The elbow end of a robot's forearm is still to be designed. It turns 114 degrees with a 17 mm axle, which must turn with it, in a fork 38 wide.

From the elbow axis, x towards the hand and y up with the forearm level:

- Drive link: 10 mm pin in a 12 x 20 bush at (25.2, 16.3), 30 mm from the axis. Its two 3 mm plates run inside the fork, inner faces 27.4 apart.
- Forearm tube: 30 outside, 22 inside, starting at x = 52, with holes for M5 screws from below at x = 60 and 76.

The hand carries 5 kg at x = 360. The link can push with 6.6 kN, and the hand may be held fast when it does. We make two robots a year with two forearms each.

The worst case isn't the 5 kg but a blocked hand: 6.6 kN at 30 mm gives 198 N m at the elbow, and 170 N m where the tube begins.

I mill the piece from 7075-T6, the blade from the side and then a round spigot. The blade is 27 wide, so the link plates run beside it with 0.2 of room. It joins axle eye, link eye and tube seat in one outline, with a hollow between link and tube.

The spigot is 21.7 across and 34 long, a slip fit in the tube. At its root the stress is 170,000 × 32 / (π × 21.7³) = 169 MPa, and beside the first screw's thread about 230, which 7075 still bears with a good margin. Two M5 threads from below hold the tube, 16 mm apart.

A third M5 thread, under the axle's eye, takes a set screw that makes the axle turn with the forearm. The finish is anodised, with bores and threads masked.

The part in FreeCAD (millimetres):

```python
"""Forearm lug."""

import math
import FreeCAD as App
import Part
from FreeCAD import Vector

BUSH_D = 12
EYE_R = 9.5
BLADE = 13.5
ELBOW_CRANK = 30
ELBOW_PHASE = 33
AXLE_D = 17
LUG_END = 52
SPIGOT_L = 34
TUBE_OD = 30
TUBE_WALL = 4
LUG_SCREWS = (60, 76)
X, Y, Z = Vector(1, 0, 0), Vector(0, 1, 0), Vector(0, 0, 1)


def polar(radius, degrees):
    return Vector(radius * math.cos(math.radians(degrees)), radius * math.sin(math.radians(degrees)), 0)


def heading(way):
    return math.degrees(math.atan2(way.y, way.x))


def belt(circles):
    """The face inside a belt that runs counter-clockwise round circles (x, y, radius); a negative radius is a hollow."""
    runs = []
    for (xa, ya, ra), (xb, yb, rb) in zip(circles, circles[1:] + circles[:1]):
        span = Vector(xb - xa, yb - ya, 0)
        out = heading(span) - math.degrees(math.acos((ra - rb) / span.Length))
        runs.append((Vector(xa, ya, 0) + polar(ra, out), Vector(xb, yb, 0) + polar(rb, out), out))
    edges = []
    for k, (x, y, r) in enumerate(circles):
        before, after = runs[k - 1], runs[k]
        turn = (after[2] - before[2]) % 360 - (360 if r < 0 else 0)
        middle = Vector(x, y, 0) + polar(r, before[2] + turn / 2)
        edges.append(Part.Arc(before[1], middle, after[0]).toShape())
        edges.append(Part.LineSegment(after[0], after[1]).toShape())
    return Part.Face(Part.Wire(edges))


PITCH = 0.8  # M5
POINT = 0.5 / math.tan(math.radians(59))  # a drill's point, in diameters


def reamed(at, along, d, depth, lead=0.5):
    return [
        Part.makeCylinder(d / 2, depth, at, along),
        Part.makeCone(d / 2 + lead, d / 2, lead, at, along),
    ]


def tapped(at, along, size, engaged):
    core = round(size - PITCH - 0.001, 1)
    threaded = round(engaged + 1.5 * PITCH + 0.05, 1)
    depth = round(threaded + 1.5 * PITCH + 0.2, 1)
    return [
        Part.makeCylinder(size / 2, threaded, at, along),
        Part.makeCylinder(core / 2, depth, at, along),
        Part.makeCone(core / 2, 0, POINT * core, at + along * depth, along),
    ]


LUG_TIP = polar(ELBOW_CRANK, ELBOW_PHASE)

blade = belt([(0, -1, 15), (LUG_END - 1, -15, 1), (LUG_END - 1, 15, 1), (44, 26, -10), (LUG_TIP.x, LUG_TIP.y, EYE_R)])
blade.translate(Z * -BLADE)
lug = blade.extrude(Z * (2 * BLADE))

spigot = Part.makeCylinder((TUBE_OD - 2 * TUBE_WALL - 0.3) / 2, SPIGOT_L, Vector(LUG_END, 0, 0), X)
lug = lug.fuse(spigot).removeSplitter()

holes = reamed(Vector(0, 0, BLADE), Z * -1, AXLE_D, 2 * BLADE)
holes += reamed(LUG_TIP + Z * BLADE, Z * -1, BUSH_D, 2 * BLADE)
holes.append(Part.makeCylinder(5 / 2, 8.5, Vector(0, -16, 0), Y))
for x in LUG_SCREWS:
    holes += tapped(Vector(x, -TUBE_OD / 2 + TUBE_WALL, 0), Y, 5, 9)
for hole in holes:
    lug = lug.cut(hole)

result = lug.removeSplitter()
Part.show(result)
```
